A floor-standing wafer saw of 480 kg rests on a frame 826 mm wide and 854 mm deep over its outer faces. Design the sill that runs from front to rear along each side. At the corners it meets the front and rear sills, which are as wide and as high as this one and have ends cut at 45°.

Heights are from the shop floor. Plates for feet and castors sit under the sill at 118 mm. Posts and a 3 mm floor sheet stand on it at 168 mm. The corner posts are 50 mm square and set in 30 mm from both outer faces. On the right side two more posts, 50 × 100 mm, stand in the same line. Cover panels lie against the outer face.

The castors swivel 145 mm from each end, and their wheels trail by 30 mm. On an uneven floor two of them can carry everything: 480 × 9.81 / 2 = 2,350 N each. Indoors, 20 to 25 °C. We need 160 a year.

The worst load is a castor's 2,350 N, which goes up into a corner post. The post's centre is 55 mm from the sill's end. The castor swivels at 145 mm and its wheel can trail 30 mm further in, so the lever is 120 mm and the moment 282 N m.

I use hollow section 80 × 50 × 3 mm in S235. Its section modulus is about 11,800 mm³, so the stress is 282,000 / 11,800 = 24 MPa, against a yield of 235 MPa. A thicker wall would only add mass.

The 50 mm height fills the space between plates and posts. The 80 mm width is the 30 mm set-back plus the 50 mm post, so each post has metal under its whole foot.

Both ends are mitred at 45°, which leaves 854 mm outside and 694 mm inside. The mitres close the tubes on each other, with no open ends to cap. The sill has no holes and is symmetrical, so one piece serves left and right. It is sawn, welded into the frame and powder-coated with it.

CAD program (FreeCAD, mm):

```python
"""Side sill. Its length runs along x, its outer face lies on y = 0, and its underside, 118 above the shop floor, on z = 0."""

import FreeCAD as App
import Part
from FreeCAD import Vector


def pm(half, middle=0):
    """The two values that lie half to each side of middle."""
    return (middle - half, middle + half)


FRAME_Y = (-392, 462)
TUBE, TUBE_WALL, SILL_W = 50, 3, 80


def block(xs, ys, zs, r):
    """A box between limits; its edges along X have the radius r."""
    box = Part.makeBox(xs[1] - xs[0], ys[1] - ys[0], zs[1] - zs[0], Vector(xs[0], ys[0], zs[0]))
    return box.makeFillet(r, [e for e in box.Edges if e.BoundBox.XLength > 1])


def box_tube(xs, ys, zs):
    room = [(min(span) + TUBE_WALL, max(span) - TUBE_WALL) for span in (ys, zs)]
    return block(xs, ys, zs, 2 * TUBE_WALL).cut(block(xs, *room, TUBE_WALL))


length = FRAME_Y[1] - FRAME_Y[0]

sill = box_tube(pm(length / 2), (0, SILL_W), (0, TUBE))
corners = [Vector(-length / 2 - 1, -1, -1), Vector(length / 2 + 1, -1, -1), Vector(0, length / 2, -1)]
outline = Part.Face(Part.makePolygon(corners + corners[:1]))
sill = sill.common(outline.extrude(Vector(0, 0, TUBE + 2)))

result = sill
Part.show(result)
```
